Between the cylinder and the ring head of a hydraulic nut splitter, this piece carries 106 kN of tension, and it also stops the ram's 32 mm shoulder with the same force when no nut is in the tool. Measured forward from the cylinder's front end, which is also where the shoulder must stop: the cylinder has an M56 x 1.5 outside thread over its last 25 mm and, behind a 3 mm relief groove, a 57 mm land; a 23.95 mm rod passes through on the axis, with a keyway whose 4 mm guide dog must sit at 6 mm; and the head hangs on two 13 mm pins at 28 mm, 25.5 mm either side of the axis, by lugs 15.7 mm thick that reach back to 16 mm. The head's core is 34 mm thick and 25 mm high, the room for ears beside its lugs ends at 42 mm with 6 mm radii at the core, the pins hold 34 mm between head and circlip, a 42 mm return spring pushes on the stop face and its room must breathe; 2,000 a year.

It is turned from 42CrMo4 bar, milled, reamed and hardened to 46 HRC, because the ears' holes and roots are highly stressed. The rod's 24 mm bore is ground after hardening, as it leaves the rod only 0.05 mm of clearance.

The skirt is 68 mm outside. At its thread relief that leaves 1,125 mm², or 95 MPa. The front wall is 12 mm thick, with 3 mm more under the slot, and meets the skirt in a 1.5 mm radius, since the ram's stop bends it.

The ears are 9 mm thick either side of a 16 mm slot and start 14 mm from the axis, clear of the head's core. Beside the pin holes they carry about 300 MPa before notch effects. Their roots have 1 mm radii.

An M6 hole through the middle of the wall places the guide screw at 6 mm. An M4 screw near the rear locks the thread. A 2.5 mm vent opens 21.5 mm from the axis, under a lug of the head, which shelters it.

The part in FreeCAD (millimetres):

```python
"""Yoke. Z points forward from the skirt's rear face, so the cylinder's front end lies at z = 38; X points up in the tool."""

import math

import FreeCAD as App
import Part
from FreeCAD import Vector

BREAK = 0.5
DRILL_POINT = 118
FREE_FIT = 0.25  # clearance in hardened holes that stay unground
RING_X = -226
BASE_T = 34
PIN_X, PIN_Z, PIN_D = 70, 25.5, 13
YOKE_X, YOKE_D, YOKE_L, YOKE_CHAMFER = -90, 68, 50, 2
YOKE_WALL, YOKE_PAD = 12, 3  # the slot's floor lies above the ears' underside, so that it ends in a blunt ledge
EAR_D, EAR_FROM, EAR_END, EAR_GAP = 79, YOKE_L + 2, 78, 16
EAR_INNER, EAR_OUTER, EAR_INNER_R, EAR_OUTER_R, EAR_ROOT_R, EAR_UNDER_R = 14, 37.5, 5, 3, 1, 2
YOKE_THREAD, YOKE_PILOT_L = 56, 11
YOKE_RELIEF_W, YOKE_FLOOR_R = 3.5, 1.5  # the thread's relief ends in a radius, as the floor stops the ram
YOKE_DEPTH = YOKE_L - YOKE_WALL
LOCK_AT = 6
LOCK_M = 4
GUIDE_AT = YOKE_L - YOKE_WALL / 2
GUIDE_M = 6
VENT_D, VENT_AT = 2.5, 21.5  # lets the spring's room breathe, in the shelter of the head's lower lug
CYLINDER_D = 57
ROD_D = 24

X, Y, Z = Vector(1, 0, 0), Vector(0, 1, 0), Vector(0, 0, 1)


def point(d):
    """Height of a drill's cone over the diameter d."""
    return d / 2 / math.tan(math.radians(DRILL_POINT / 2))


def rims(part, d, z):
    """The round edges of diameter d at height z."""
    return [e for e in part.Edges if isinstance(e.Curve, Part.Circle)
            and abs(2 * e.Curve.Radius - d) < 1e-3 and abs(e.Curve.Center.z - z) < 1e-3]


def edges_at(part, *middles):
    """The edges that have their middle at one of the given points."""
    return [e for e in part.Edges if any((e.CenterOfMass - m).Length < 1e-3 for m in middles)]


def make_yoke_blank():
    pilot, relief = CYLINDER_D + FREE_FIT, YOKE_THREAD + 0.5
    corners = [(pilot, 0), (YOKE_D, 0), (YOKE_D, EAR_FROM), (EAR_D, EAR_FROM), (EAR_D, EAR_END), (ROD_D, EAR_END), (ROD_D, YOKE_DEPTH),
               (relief, YOKE_DEPTH), (relief, YOKE_DEPTH - YOKE_RELIEF_W), (YOKE_THREAD, YOKE_DEPTH - YOKE_RELIEF_W), (YOKE_THREAD, YOKE_PILOT_L), (pilot, YOKE_PILOT_L)]
    profile = Part.makePolygon([Vector(d / 2, 0, z) for d, z in corners + corners[:1]])
    blank = Part.Face(profile).revolve(Vector(0, 0, 0), Z, 360)
    blank = blank.makeChamfer(YOKE_CHAMFER, rims(blank, YOKE_D, 0))
    blank = blank.makeFillet(EAR_UNDER_R, rims(blank, YOKE_D, EAR_FROM))
    blank = blank.makeFillet(YOKE_FLOOR_R, rims(blank, relief, YOKE_DEPTH))
    return blank.makeChamfer(BREAK, rims(blank, ROD_D, YOKE_DEPTH) + rims(blank, pilot, 0))


floor, top = YOKE_L + YOKE_PAD, EAR_END + 1

# flanks of the ears, and the slot for the head's lugs
flank = Part.makeBox(2 * EAR_D, EAR_D, top - YOKE_L, Vector(-EAR_D, BASE_T / 2, YOKE_L))
flank = flank.makeFillet(EAR_ROOT_R, edges_at(flank, Vector(0, BASE_T / 2, YOKE_L)))
slot = Part.makeBox(2 * EAR_D, EAR_GAP, top - floor, Vector(-EAR_D, -EAR_GAP / 2, floor))
slot = slot.makeFillet(EAR_ROOT_R, edges_at(slot, Vector(0, -EAR_GAP / 2, floor), Vector(0, EAR_GAP / 2, floor)))

# the ears' outline
gap = Part.makeBox(2 * EAR_INNER, 3 * EAR_D, top - floor, Vector(-EAR_INNER, -1.5 * EAR_D, floor))
gap = gap.makeFillet(EAR_ROOT_R, edges_at(gap, Vector(-EAR_INNER, 0, floor), Vector(EAR_INNER, 0, floor)))
outline = Part.makeBox(2 * EAR_OUTER, 2 * EAR_D, EAR_END, Vector(-EAR_OUTER, -EAR_D, 0))
outline = outline.makeFillet(EAR_OUTER_R, edges_at(outline, Vector(-EAR_OUTER, 0, EAR_END), Vector(EAR_OUTER, 0, EAR_END)))
outline = outline.cut(gap)
outline = outline.makeFillet(EAR_INNER_R, edges_at(outline, Vector(-EAR_INNER, 0, EAR_END), Vector(EAR_INNER, 0, EAR_END)))

# the guide screw's clearance, with the drill's cone at its end
guide_d, guide_end = GUIDE_M + 0.6, YOKE_D / 2 - 10
guide_corners = [(0, YOKE_D / 2 + 1), (guide_d / 2, YOKE_D / 2 + 1), (guide_d / 2, guide_end), (0, guide_end - point(guide_d))]
guide_profile = Part.makePolygon([Vector(x, y, GUIDE_AT) for x, y in guide_corners + guide_corners[:1]])
guide_mouth = Part.Face(guide_profile).revolve(Vector(0, 0, GUIDE_AT), Y, 360)

yoke = (
    make_yoke_blank()
    .cut(flank)
    .cut(flank.mirror(Vector(0, 0, 0), Y))
    .cut(slot)
    .common(outline)
    .cut(guide_mouth)
)

# pins, lock screw, guide screw and vent
sink_r = (PIN_D + 0.8) / 2
for x in (PIN_Z, -PIN_Z):
    pin_at = Vector(x, -BASE_T / 2, YOKE_X - RING_X - PIN_X)
    yoke = yoke.cut(Part.makeCylinder(PIN_D / 2, 2 * BASE_T, pin_at, Y))
    yoke = yoke.cut(Part.makeCone(sink_r, 0, sink_r, pin_at, Y))
yoke = yoke.cut(Part.makeCylinder(LOCK_M / 2, YOKE_D, Vector(0, -YOKE_D, LOCK_AT), Y))
yoke = yoke.cut(Part.makeCylinder(GUIDE_M / 2, YOKE_D, Vector(0, 0, GUIDE_AT), Y))
yoke = yoke.cut(Part.makeCylinder(VENT_D / 2, floor, Vector(-VENT_AT, 0, floor), -Z))

result = yoke.removeSplitter()
Part.show(result)
```
